- Underside of the carrying grip of a pool robot; the fingers pull up on it with 260 N.
- Datum, mm: joint plane with the grip's upper half at height 0; y from the middle of the grip.
- The upper half's rim is 64.5 wide near the ends and 46 in the middle.
- Handle arms: inner faces at y ±170. From each a tongue, 30 wide and 4 thick, reaches 30 inward, with its underside at -4.5.
- 4.2 x 19 pan head screws come from below at y ±30 and ±152 into the upper half; the outer two pass through the tongues. The upper half's bosses for them end at -4.5 at y ±30, and at -0.5 over the tongues.
- Two floats, 40 x 52 and 28 high, stand at y ±112 with their base at -8. Each has two 3.6 holes, 30 apart along y.
- Sun, chlorinated water; the grip must flood and drain. A 3 mm vent in the top of the upper half at each y ±140 lets the air out.
- Yearly need: 20,000.

Half the pull goes to each arm, so the grip bends with 130 N x 152 mm = 19.8 N m. A shell only 11 mm deep in the middle would see over 100 MPa alone. Its rim therefore bears on the upper half all along, and the screws at y ±30 keep the two closed.

It is moulded in ASA, which stands the sun, with 3 mm walls. The waist follows the upper half; toward the arms the underside deepens.

At y ±152 a 13.6 mm boss bears straight on the underside of each tongue. The upper half takes the bending only while its ends are held down, and the outer screws do that, with up to 130 N each. They reach 12.5 mm into it, of which the point takes 3.5. On 9 mm of full thread (π x 4.2 x 9 = 119 mm²) that is 1.1 MPa, which is little for ASA. The screw heads have 2.5 mm of plastic above them, and the outer two are sunk deep. The inner two bear at -7 as well. If the underside only shrank with the waist, it would lie at -9.4 there, and a pan head 3.1 to 3.5 high would stand out 0.7 to 1.1 mm where the fingers pull. The middle is therefore drawn 18% deeper: at y ±30 the underside lies at -11, and the heads end at least 0.5 mm inside.

Notches in the end walls let the tongues in. Four 4 mm pegs hold the floats by their holes, and four 4 mm holes near the ends let water in and out.

The part in CadQuery (millimetres):

```python
"""Grip bottom."""

import math
import cadquery as cq

DRAFT = 0.7
SHUT_OFF = 3.5  # lean of the edges along which the halves of a mould close on each other
CORNER_R = 1.2
RIB_R = 0.75  # rounds the feet of the screw bosses; more would leave a sink mark on the face that shows
SKIN = 3  # wall
CLEAR = 4.6
HEAD = 9
FLOOD_D = 4
ARM_Y = 170
GRIP_Z = 481
GRIP_BOTTOM = [(31, 0), (28.5, -7), (20, -11.8), (0, -13), (-21, -11.8), (-31, -7), (-33.5, 0)]
GRIP_WAIST = [(0, 0.72), (45, 0.72), (88, 1), (180, 1)]  # from the middle, share of the full section
GRIP_FLARE = [(0, 1.18), (45, 1.18), (88, 1), (120, 1), (150, 1.3), (180, 3)]  # the black underside sweeps down into each arm; in the middle it is deep enough to sink the screws' heads
TONGUE_Z = 476.5
TONGUE_SIZE = (30, 4, 30)
GRIP_SCREW_YS = (-152, -30, 30, 152)
GRIP_FLOAT_Y = 112
GRIP_FLOAT_PEGS = 30
GRIP_FLOOD_HOLES = (24, 316)


def lean(height, angle=DRAFT):
    return abs(height) * math.tan(math.radians(angle))


def along(table, x):
    """A smooth curve through the table's rows that never overshoots them."""
    rates = [(b[1] - a[1]) / (b[0] - a[0]) for a, b in zip(table, table[1:])]
    slopes = [rates[0], *(2 * p * q / (p + q) if p * q > 0 else 0 for p, q in zip(rates, rates[1:])), rates[-1]]
    k = max(0, min(sum(row[0] <= x for row in table) - 1, len(rates) - 1))
    step = table[k + 1][0] - table[k][0]
    t = (x - table[k][0]) / step
    return (1 + 2 * t) * (1 - t) ** 2 * table[k][1] + t * (1 - t) ** 2 * step * slopes[k] + t * t * (3 - 2 * t) * table[k + 1][1] + t * t * (t - 1) * step * slopes[k + 1]


def posts(points, d, root, tip):
    """Drafted bosses or cored holes along Z, d across at their tips."""
    post = cq.Solid.makeCone(d / 2 + lean(tip - root), d / 2, tip - root, cq.Vector(0, 0, root))
    return cq.Workplane().pushPoints(points).eachpoint(lambda loc: post.moved(loc))


def slab(size, root, tip, angle=DRAFT):
    """A drafted block or pocket along Z, of that size at its tip."""
    grow = 2 * lean(tip - root, angle)
    return (
        cq.Workplane("XY", origin=(0, 0, root))
        .rect(size[0] + grow, size[1] + grow)
        .workplane(offset=tip - root)
        .rect(*size)
        .loft(ruled=True)
    )


def inset(outline, by):
    """A clockwise outline moved inward."""
    moved = []
    for a, p, b in zip([outline[-1], *outline], outline, [*outline[1:], outline[0]]):
        n, m = (cq.Vector(v[1] - u[1], u[0] - v[0]).normalized() for u, v in ((a, p), (p, b)))
        shift = (n + m) * (by / (1 + n.dot(m)))
        moved.append((p[0] + shift.x, p[1] + shift.y))
    return moved


def grip_form(profile, half, wall=0.0):
    """Half of the grip: fat floats at its ends and a waist for the hand. With wall, the room inside."""
    steps = [sum(map(math.dist, profile[:k], profile[1:k + 1])) for k in range(len(profile))]
    top = 0.5 if wall else 0.0
    sections = []
    for y in range(-180, 181, 15):
        share = along(GRIP_WAIST, abs(y))
        flare = along(GRIP_FLARE, abs(y))
        outline = inset([(x * share, z * share * flare) for x, z in profile], wall)
        points = [cq.Vector(x, y, z if 0 < k < len(outline) - 1 else top) for k, (x, z) in enumerate(outline)]
        sections.append(cq.Wire.assembleEdges([
            cq.Edge.makeSpline(points, parameters=steps),
            cq.Edge.makeLine(points[-1], points[0]),
        ]))
    return cq.Workplane(obj=cq.Solid.makeLoft(sections)).intersect(slab((100, 2 * (half - wall) - 1.1), 1, -44))


def grip_room(profile, half):
    """The room in half of the grip, rounded along its end walls."""
    return (
        grip_form(profile, half, SKIN)
        .edges("%BSPLINE")
        .filter(lambda e: abs(e.Center().y) > half - 2 * SKIN and abs(e.Center().z) > SKIN)
        .fillet(CORNER_R)
    )


seat = TONGUE_Z - GRIP_Z
screws = [(0, y) for y in GRIP_SCREW_YS]
pegs = [(0, side * GRIP_FLOAT_Y + way * GRIP_FLOAT_PEGS / 2) for side in (-1, 1) for way in (-1, 1)]

room = grip_room(GRIP_BOTTOM, ARM_Y - 0.1).cut(posts(screws, HEAD + 4.6, -30, seat))
feet = [edge for face in room.faces("%BSPLINE").vals() for wire in face.innerWires() for edge in wire.Edges()]
room = room.newObject(feet).fillet(RIB_R)

notch = slab((TONGUE_SIZE[0] + 0.3, 12), 1, seat - 0.1, SHUT_OFF)

result = (
    grip_form(GRIP_BOTTOM, ARM_Y - 0.1)
    .cut(room)
    .union(posts(pegs, 4, -11, 6))  # pegs for the floats
    .cut(posts(screws, HEAD, -30, seat - 2.5))
    .cut(cq.Workplane().pushPoints(screws).circle(CLEAR / 2).extrude(-15))
    .cut(cq.Workplane().rarray(*GRIP_FLOOD_HOLES, 2, 2).circle(FLOOD_D / 2).extrude(-40))
    .cut(notch.translate((0, -ARM_Y, 0)))
    .cut(notch.translate((0, ARM_Y, 0)))
)
```
